This is the body of an insulating cable tray that carries cables outdoors, in salty air, from -20 to +60 °C. 30,000 are needed a year.

Heights are from the underside, widths about the centre line.

- Outside 300 wide, 60 high, 500 mm long; at most 1.7 kg.
- Top opening at least 160 mm.
- Cables: 330 N/m on the floor, with at most 15 mm sag across.
- Two flat brackets, 400 mm apart, each with two bolts 250 mm apart: M8 cup-head, with 8 mm square necks that must not turn. The necks are 5 mm long and run on into 9 mm wide slots in the brackets.
- A snap-on cover, 300 wide outside, grips edges 295 mm apart at height 54. Its hooks reach 4 mm under, taper at 45° and hang to height 49.
- A 49 mm high coupler stands on the floor at each side. Its lip ends 19 mm in from the outside and must not tip inward.
- Self-extinguishing and non-conducting; takes 20 J at -20 °C.

A long, constant section that must insulate, resist salt and spring at its edges points to extruded rigid PVC in a flame-retardant, impact-modified grade.

The floor sets the wall. At 3 mm it would sag about 16 mm when cool, at 4 mm about 7 mm, and 5 mm throughout would exceed the mass limit.

The sides lean in at 45° from height 45, leaving a groove for the hooks under a flange whose nose overhangs it by 5.9 mm. The flange is 6 mm thick but hollow, with 2 mm skins, which saves about 0.15 kg and cools more evenly. At 55 mm wide, the flanges leave 185 mm open.

A barb under each flange, upright face 20 mm in, traps the coupler's lip; its 45° slope lets the lip ride in. The channel's four inside corners have a 2 mm radius against cracks from cold knocks.

Four 9 x 16 mm slots hold the bolts' necks. They are routed from below, as the flanges overhang them.

The model, in FreeCAD:

```python
"""Tray."""

import math
import FreeCAD as App
import Part
from FreeCAD import Vector

WIDTH = 300
HEIGHT = 60
LENGTH = 500
WALL = 4                # within 8%; floor, sides and shoulders are drawn alike
SHOULDER_Z = 45         # the sides lean inward from here and leave a groove for a cover's hooks
SHOULDER_LEAN = 45      # degrees from upright
CORNER_R = 2            # outside, at floor and shoulders
INSIDE_R = WALL / 2     # inside, so that a cold knock finds no notch at the root of a side
FLANGE_W = 55
FLANGE_T = 6
SKIN = 2                # round the chamber
NOSE_SETBACK = 2.5      # room for the skirt of a cover
NOSE_BEVEL = 2.5        # lead-in for a cover's hooks
EDGE_R = 0.8
ROOT_R = 0.4            # in the chamber, and where shoulder meets flange
RIB_INSET = 20          # outside of the tray to the barb's upright face
RIB_H = 5               # to the sharp corner
RIB_LEAN = 45           # lead-in, degrees from upright
SLOT_W = 9              # ISO 273 medium clearance; the flanks hold the bolt's square neck
SLOT_L = 16
SLOT_PITCH_X = 250      # the right-hand pair mirrors the left
SLOT_PITCH_Y = 400

side = WIDTH / 2
nose = side - NOSE_SETBACK
tip = nose - FLANGE_W
under = HEIGHT - FLANGE_T
lean = math.radians(SHOULDER_LEAN)
neck = side - (under - SHOULDER_Z) * math.tan(lean)
rib = side - RIB_INSET
rib_root = rib - RIB_H * math.tan(math.radians(RIB_LEAN))


def inset(points, distance):
    """Move the sides of a counterclockwise (x, z) polygon inward, keeping sharp corners."""
    moved = []
    for i, (x, z) in enumerate(points):
        x0, z0 = points[i - 1]
        x1, z1 = points[(i + 1) % len(points)]
        before = Vector(z0 - z, 0, x - x0).normalize()
        after = Vector(z - z1, 0, x1 - x).normalize()
        shift = (before + after) * (distance / (1 + before.dot(after)))
        moved.append((x + shift.x, z + shift.z))
    return moved


def extrusion(corners):
    """Full-length solid from a profile of (x, z, radius) corners."""
    points = [Vector(x, LENGTH / 2, z) for x, z, r in corners]
    arcs = []
    for i, p in enumerate(points):
        r = corners[i][2]
        u = (points[i - 1] - p).normalize()
        v = (points[(i + 1) % len(points)] - p).normalize()
        half_angle = u.getAngle(v) / 2
        reach = r / math.tan(half_angle)
        middle = (u + v).normalize() * (r / math.sin(half_angle) - r)
        arcs.append((p + u * reach, p + middle, p + v * reach))
    edges = []
    for i, arc in enumerate(arcs):
        edges.append(Part.LineSegment(arcs[i - 1][2], arc[0]).toShape())
        edges.append(Part.Arc(*arc).toShape())
    return Part.Face(Part.Wire(edges)).extrude(Vector(0, -LENGTH, 0))


# Flange with its barb; the chamber follows the skin and dips into the barb's root
contour = [(nose, under), (nose, HEIGHT - NOSE_BEVEL), (nose - NOSE_BEVEL, HEIGHT), (tip, HEIGHT),
           (tip, under), (rib_root, under), (rib, under - RIB_H), (rib, under)]
chamber = extrusion([(x, z, ROOT_R) for x, z in inset(contour, SKIN)])

# Half of the floor, with its side, shoulder and flange
half = [(side, 0, CORNER_R), (side, SHOULDER_Z, CORNER_R), (neck, under, ROOT_R)]
half += [(x, z, EDGE_R) for x, z in contour]
half += [(neck - WALL / math.cos(lean), under, ROOT_R),
         (side - WALL, SHOULDER_Z - WALL * math.tan(lean / 2), INSIDE_R),
         (side - WALL, WALL, INSIDE_R)]

tray = extrusion(half + [(-x, z, r) for x, z, r in reversed(half)])
tray = tray.cut(chamber).cut(chamber.mirror(Vector(0, 0, 0), Vector(1, 0, 0)))

slot_r = SLOT_W / 2
slot_x = SLOT_L / 2 - slot_r
slot = Part.Face(Part.Wire([
    Part.LineSegment(Vector(-slot_x, -slot_r, 0), Vector(slot_x, -slot_r, 0)).toShape(),
    Part.Arc(Vector(slot_x, -slot_r, 0), Vector(SLOT_L / 2, 0, 0), Vector(slot_x, slot_r, 0)).toShape(),
    Part.LineSegment(Vector(slot_x, slot_r, 0), Vector(-slot_x, slot_r, 0)).toShape(),
    Part.Arc(Vector(-slot_x, slot_r, 0), Vector(-SLOT_L / 2, 0, 0), Vector(-slot_x, -slot_r, 0)).toShape(),
])).extrude(Vector(0, 0, WALL))
for x in (-SLOT_PITCH_X / 2, SLOT_PITCH_X / 2):
    for y in (-SLOT_PITCH_Y / 2, SLOT_PITCH_Y / 2):
        tray = tray.cut(slot.translated(Vector(x, y, 0)))

result = tray
Part.show(result)
```
